This part holds the wound stator of a wheel motor on its fixed axle. 80 a year. z = 0 is the stator's mid-plane, with z outward.

The stator's bore is 70 mm over 40 mm of length. Its coil ends leave 75 mm free inside. The axle has a 22.05 mm seat from z = −4 to 16, behind a 25 mm collar ending at z = −4. A 6 × 6 × 14 key stands 2.5 mm above a 22 mm circle. Peak torque is 30 N m.

A ring-shaped sensor board, 57 mm across, must sit at z = 17 on two M2 screws on a 51 mm circle. Sensor leads pass from one side to the other at a radius of 25 mm, a quarter turn from those screws. A bearing boss of 52 mm diameter ends at z = −22, and a magnet turns beyond z = 23. The wheel is sealed but gets warm.

The stator has to run true to the axle, so both seats are turned in one piece of 6061, which also leads heat from the stator to the axle. A 4 mm thick ring, 69.96 mm outside, takes the stator on adhesive. A 2 mm lip of 72.4 mm diameter sets its position and still passes inside the coil ends.

An 8 mm web joins the ring to a hub 20 mm long, pressed on the axle against its collar. The key must carry the peak torque even if the press fit slips: 30 N m at 11 mm is 2,730 N. Over 2.5 × 8 mm of straight flank that is 136 N/mm², about half the alloy's yield. The keyway has 0.3 mm of room over the key.

The web's outer face lies at z = 17 and carries the board on two M2 threads. Two 7 mm holes let the sensor leads through.

The model, in OpenSCAD:

```openscad
// Stator carrier.

$fn = 180;

ENCODER_PCD = 51;
SENSOR_WAY = 25;
HUB_STATOR = [101, 70];
HUB_STACK = 40;
AXLE_SEAT = 22;
SPIDER_Z = -4;
SPIDER_HUB = 20;
KEY = [6, 6, 14];
KEYWAY_TOP = 13.8;
SPIDER_WEB = 9;
SENSOR_HOLE = 7;
SPIDER_FACE = SPIDER_Z + SPIDER_HUB;
eps = 0.01;

// A bolt circle about z.
module ring_of(pcd, count, z, start = 0) {
    for (k = [0 : count - 1])
        rotate([0, 0, start + 360 * k / count])
            translate([pcd / 2, 0, z])
                children();
}

// A hole down from z = 0, open at both ends.
module drilled(d, depth) {
    translate([0, 0, -depth - eps])
        cylinder(d = d, h = depth + 2 * eps);
}

module spider_profile() {
    r = HUB_STATOR[1] / 2 - 0.02;
    half = HUB_STACK / 2;
    bore = AXLE_SEAT / 2;
    web = SPIDER_WEB;

    polygon([
        [bore, SPIDER_Z + 0.8], [bore + 0.8, SPIDER_Z],
        [18 - 0.5, SPIDER_Z], [18, SPIDER_Z + 0.5],
        [18, web],
        [r - 4, web],
        [r - 4, -half - 2],
        [r + 1.2 - 0.3, -half - 2], [r + 1.2, -half - 2 + 0.3],
        [r + 1.2, -half],
        [r, -half],
        [r, half - 0.8], [r - 0.8, half],
        [r - 4, half],
        [r - 4, SPIDER_FACE + 1],
        [23, SPIDER_FACE + 1],
        [23, SPIDER_FACE],
        [bore + 0.3, SPIDER_FACE], [bore, SPIDER_FACE - 0.3]
    ]);
}

module stator_carrier() {
    difference() {
        rotate_extrude() spider_profile();

        // keyway
        translate([-KEY[0] / 2, 0, -HUB_STACK])
            cube([KEY[0], KEYWAY_TOP, 2 * HUB_STACK]);

        ring_of(ENCODER_PCD, 2, SPIDER_FACE + 1, start = 90)
            drilled(2, 8);

        ring_of(2 * SENSOR_WAY, 2, SPIDER_FACE + 1)
            drilled(SENSOR_HOLE, 8);  // for the sensor leads
    }
}

stator_carrier();
```
